The boom of a jib crane consists of two level steel members, one above the other, and this part ties them together at 1,054, 1,638 and 2,240 mm from the mast's axis. The upper member is a 76.2 mm square tube with 9.6 mm corner radii; the lower, whose closed flat top lies 140 mm below the upper one's underside, is 63.5 mm square with 10 mm corner radii, and a trolley runs inside it. With 3,120 N on the hook, each tie passes up to 9 kN of lengthwise shear between the members and up to 3.1 kN of downward pull; the crane stands indoors, and the fabrication shop, which has only four welders for the whole line, needs 2,400 ties a year.

The lengthwise shear governs, because it bends an upright tie into an S. With the turning point at mid-height, each end sees 9 kN × 70 mm = 0.63 kN m.

I use 63.5 mm square S355 tube with a 4.8 mm wall. Its section modulus is about 18,700 mm³, so the tube bends at 630,000 / 18,700 = 34 MPa. The welded joints will see more, and have to be proved by test. The tube is as wide as the lower member, so its side walls stand in line with that member's walls instead of on the middle of its roof.

Diagonals would make the boom stiffer, but they need mitred ends and more weld. An upright post needs two square saw cuts, 140 mm apart, and is then welded in and painted.

Welding closes both ends, and trapped hot air would blow out through the last of the bead. A 5 mm vent prevents that. It sits at mid-height in the centre of one side wall, where the bending stress is nil.

The part in build123d (millimetres):

```python
"""Post."""

from build123d import *

TUBE = 63.5
TUBE_WALL, TUBE_R = 4.8, 9.6
VENT_D = 5  # in each tube that welding closes
POST_L = 140
size = TUBE
length = POST_L
wall = TUBE_WALL
r = TUBE_R
vent = True

with BuildPart() as tube:
    with BuildSketch():
        RectangleRounded(size, size, r)
        RectangleRounded(size - 2 * wall, size - 2 * wall, r - wall, mode=Mode.SUBTRACT)
    extrude(amount=length)
    if vent:
        with Locations(Plane((0, size / 2, length / 2), z_dir=(0, 1, 0))):
            Hole(VENT_D / 2, 2 * wall)

result = tube.part
```
